This is the roof over the two disc brushes of a floor scrubber. Datum: the midpoint between the brush axes.
- Brushes of 325 mm turn about axes 163 to each side.
- A 2 mm steel rim stands under the edge. Its outer face has a radius of 173 about each axis, then runs into a straight tail 293 out, ending 192 behind the axes.
- A 5 mm steel motor plate is welded on top. Four M8 bolts per motor pass through both, on a 124 circle at 45 degrees.
- A 44 mm drive boss ends 2 below this part. M10 water nozzles sit 95 ahead of each axis.
- Tyres of 125 diameter run 230 to 280 out, axle 250 behind. This part's underside works 86 above the ground.
- It lifts 60. From 54 behind the axes, the chassis is 66 above its working underside.
- Constant spray. 300 a year.

The motor plate carries the motors, so this piece only has to cover the brushes and hold the rim. Height decides the gauge: lifted by 60 under a chassis at 66, a 3 mm sheet leaves 3 mm. It is laser cut from S235 and coated after welding.

The outline follows the rim's outer face, so the rim is welded flush beneath the edge. The two discs overlap by 20 mm, and a neck 180 mm long, fore and aft, widens the waist between them from 116.

Behind, the sheet is cut back ahead of the tyres and keeps about 14 mm from them at working height. Only the last 14 mm of each tail is a strip 9 wide, which ends 4 outside the tyre's flank.

Holes of 60 clear the shafts over the drive bosses; locating the motors is left to the motor plate. The M8 bolts have 9 mm holes, so the two plates needn't match exactly, and the nozzles have 10.5.

CAD program (CadQuery, mm):

```python
"""Deck plate. x runs aft, y to the right, z up from the underside; the origin lies 100 behind the midpoint between the brush axes."""

from math import cos, radians, sin
import cadquery as cq

SIDES = (-1, 1)  # left, right
CLEARANCE = {3: 3.4, 4: 4.5, 5: 5.5, 6: 6.6, 8: 9, 10: 11}
SHEET = 3
BRUSH_X = -100
BRUSH_Y = 163
DECK_R = 173
RIM_END = 33
RIM_RETURN_R = 80
RIM_TAIL = 51
MOTOR_PCD = 124
NOZZLE_R = 95


def circle_of(diameter, count, first=0):
    return [(diameter / 2 * cos(radians(first + k * 360 / count)), diameter / 2 * sin(radians(first + k * 360 / count))) for k in range(count)]


BRUSH_CENTRES = [(BRUSH_X, side * BRUSH_Y) for side in SIDES]
MOTOR_BOLTS = [(x + u, y + v) for x, y in BRUSH_CENTRES for u, v in circle_of(MOTOR_PCD, 4, 45)]
NOZZLES = [(x - NOZZLE_R, y) for x, y in BRUSH_CENTRES]

# The tail leaves the deck circle on a tangent and bends back to run straight aft
c, s = cos(radians(RIM_END)), sin(radians(RIM_END))
tail_x = BRUSH_X + (DECK_R + RIM_RETURN_R) * s + 4 * c + RIM_TAIL
tail = (
    cq.Workplane("XY")
    .moveTo(BRUSH_X + DECK_R * s, BRUSH_Y + DECK_R * c)
    .line(4 * c, -4 * s)
    .tangentArcPoint((RIM_RETURN_R * s, -RIM_RETURN_R * (1 - c)))
    .hLine(RIM_TAIL)
    .vLine(-9)
    .hLine(-14)
    .lineTo(tail_x - 30, BRUSH_Y)
    .lineTo(BRUSH_X, BRUSH_Y)
    .close()
    .extrude(SHEET)
)
right = cq.Workplane("XY").moveTo(BRUSH_X, BRUSH_Y).circle(DECK_R).extrude(SHEET).union(tail)

plate = (
    cq.Workplane("XY")
    .moveTo(BRUSH_X, 0)
    .rect(2 * 90, 2 * BRUSH_Y)
    .extrude(SHEET)
    .union(right)
    .union(right.mirror("XZ"))
)

# Round holes
for diameter, places in ((60, BRUSH_CENTRES), (CLEARANCE[8], MOTOR_BOLTS), (10.5, NOZZLES)):
    plate = plate.cut(cq.Workplane("XY").pushPoints(places).circle(diameter / 2).extrude(SHEET))

result = plate
```
